Behind a robot's screen, this housing carries and hides a computer and a radio terminal, each 120 x 140 x 34 mm, about 0.5 kg, with mounting holes 90 x 128 mm apart; the terminal's antennas make it 76 mm deep. It closes against a flat steel plate with M4 threads at y ±159, at heights w 410 and 550, and must stay between pillars whose inner faces are at y ±175. Cables come out of both pillars between w 438 and 482, 53 mm behind the plate, and leads to loudspeakers leave downward. The units give off 13 W together and have no fans. Radio waves must pass through the walls, and the back is in public view; up to 400 a year.

Radio rules out a metal box, and the public view asks for a clean face, so it is moulded in white ABS with 3 mm walls.

The two units sit side by side on the inside of the back wall, on eight bosses 8 mm high. That sets the back at 298 mm wide and 174 mm high. The box is 143 mm deep, which leaves 56 mm between the antennas and the plate for cables.

Without fans, the heat must rise by itself. Nineteen slots of 40 x 4 mm in the bottom and as many in the top let air pass the units on their side toward the plate.

Side slots of 34 x 14 mm, from w 457 to 491, meet the pillars' cables; those that come out lower slant up across the 24 mm between pillar and box. A 14 mm hole below takes the speaker leads. Each of these four walls needs a slide in the mould. The box widens by 1 degree toward its open side to release. Ears with 5 mm holes allow for shrinkage over the 318 mm between screws.

The part in FreeCAD (millimetres):

```python
"""Rear box. x is across, where the brief has y; y is the height w; z points back, and u is counted the other way. The steel plate, here called the carrier, has its rear face at z = -15."""

import math
import FreeCAD as App
import Part
from FreeCAD import Vector

WALL = 3
DRAFT = 1
SCREEN_U = 55
HOUSING_DEEP = 38
BOX_HALF, BOX_U, BOX_W0, BOX_W1, BOX_R = 149, -128, 394, 568, 4.5  # half width, u of the back, w of bottom and top, radius of the back's edges
SHEET = 2
PILOT = {2.2: 1.8, 3.5: 2.8, 4.2: 3.4}  # holes for thread-forming screws
LOOSE_M4 = 5


def corners(x, y, dx, dy):
    return [(x + i * dx / 2, y + j * dy / 2) for i in (-1, 1) for j in (-1, 1)]


LUG_W = 14
BOSS_D = 7
CARRIER_U = SCREEN_U - HOUSING_DEEP
BOX_EAR_Y = 159
BOX_EAR_T = 3
BOX_EAR_WS = (410, 550)
BOX_MID_W = (BOX_W0 + BOX_W1) / 2
UNIT_Y = 70
UNIT_HOLES = (90, 128)
BOSS_H = 8
LEAD_U, LEAD_W = -38, 470  # where the cables leave the pillars
SIDES = (-1, 1)  # left, right; also bottom, top


def rod(d, start, way, length):
    return Part.makeCylinder(d / 2, length, Vector(*start), Vector(*way))


def slope(degrees):
    return math.tan(math.radians(degrees))


def cone(d, start, way, length, draft=DRAFT):
    """A boss or a core pin, which narrows from its start; a negative draft widens it."""
    return Part.makeCone(d / 2, d / 2 - length * slope(draft), length, Vector(*start), Vector(*way))


def rounded(x, y, dx, dy, r, z):
    """The outline of a level rectangle with round corners, about its centre."""
    arcs = []
    for i, j, start in ((1, 1, 0), (-1, 1, 90), (-1, -1, 180), (1, -1, 270)):
        centre = Vector(x + i * (dx / 2 - r), y + j * (dy / 2 - r), z)
        circle = Part.Circle(centre, Vector(0, 0, 1), r)
        arcs.append(Part.ArcOfCircle(circle, math.radians(start), math.radians(start + 90)))
    edges = []
    for arc, following in zip(arcs, arcs[1:] + arcs[:1]):
        edges.append(arc.toShape())
        edges.append(Part.LineSegment(arc.EndPoint, following.StartPoint).toShape())
    return Part.Wire(edges)


def slot(length, width, start, along, way, deep):
    """A slot that lies along one direction and goes so deep another way, from its centre at the start."""
    start, along, way = Vector(*start), Vector(*along), Vector(*way)
    a = along * ((length - width) / 2)
    b = way.cross(along) * (width / 2)
    tip = along * (length / 2)
    outline = Part.Wire([
        Part.LineSegment(start - a - b, start + a - b).toShape(),
        Part.Arc(start + a - b, start + tip, start + a + b).toShape(),
        Part.LineSegment(start + a + b, start - a + b).toShape(),
        Part.Arc(start - a + b, start - tip, start - a - b).toShape(),
    ])
    return Part.Face(outline).extrude(way * deep)


def pins(d, points, z0, z1):
    """Upright cylinders at points of the plan."""
    return [rod(d, (x, y, z0), (0, 0, 1), z1 - z0) for x, y in points]


def box_form(w0, w1, back, depth=0, past=0):
    """A rear box as a solid, so deep under its face and so far past its rim; x is across, y is w, z is -u. It has its sizes at the back, and widens toward the carrier."""
    top, bottom = -back - depth, SHEET - CARRIER_U - past
    dx, dy, r = 2 * (BOX_HALF - depth), w1 - w0 - 2 * depth, BOX_R + 1 - depth
    grow = (top - bottom) * slope(DRAFT)
    mid = (w0 + w1) / 2
    form = Part.makeLoft([
        rounded(0, mid, dx, dy, r, top),
        rounded(0, mid, dx + 2 * grow, dy + 2 * grow, r + grow, bottom),
    ], True, True)
    return form.makeFillet(BOX_R - depth, [e for e in form.Edges if e.CenterOfMass.z > top - 0.01])


def open_box(w0, w1, back, ears, bosses):
    """A box that is open toward the carrier, with ears on its sides and screw bosses on its floor."""
    z0, floor = SHEET - CARRIER_U, -back - WALL
    lugs = []
    for s in SIDES:
        for w in ears:
            outline = rounded(s * (BOX_HALF + 7), w, 18, LUG_W + 2, 2, z0)
            lug = Part.Face(outline).extrude(Vector(0, 0, BOX_EAR_T))
            lugs.append(lug.cut(rod(LOOSE_M4, (s * BOX_EAR_Y, w, z0 - 1), (0, 0, 1), BOX_EAR_T + 2)))
    box = box_form(w0, w1, back).fuse(lugs).removeSplitter()
    box = box.cut(box_form(w0, w1, back, WALL, 1))
    box = box.fuse([cone(BOSS_D, (x, y, floor - BOSS_H), (0, 0, 1), BOSS_H + 1, -DRAFT) for x, y in bosses]).removeSplitter()
    return box.cut(pins(PILOT[3.5], bosses, floor - BOSS_H, floor + 0.8))


def unit_screws():
    return [p for s in SIDES for p in corners(s * UNIT_Y, BOX_MID_W, *UNIT_HOLES)]


def rear_box_cuts(reach=5):
    """What the slides of its mould form: the cables' ways from the pillars; vents above and below, and the way to the speakers."""
    cuts = [slot(34, 14, (s * (BOX_HALF - WALL - 1), LEAD_W + 4, -LEAD_U), (0, 1, 0), (s, 0, 0), WALL + reach) for s in SIDES]
    for s, w in zip(SIDES, (BOX_W0, BOX_W1)):
        cuts += [slot(40, 4, (12 * k, w - s * (WALL + 1), 70), (0, 0, 1), (0, s, 0), WALL + reach) for k in range(-9, 10)]
    cuts.append(rod(14, (0, BOX_W0 + WALL, 10), (0, -1, 0), WALL + reach - 1))
    return cuts


box = open_box(BOX_W0, BOX_W1, BOX_U, BOX_EAR_WS, unit_screws())
result = box.cut(rear_box_cuts()).removeSplitter()
Part.show(result)
```
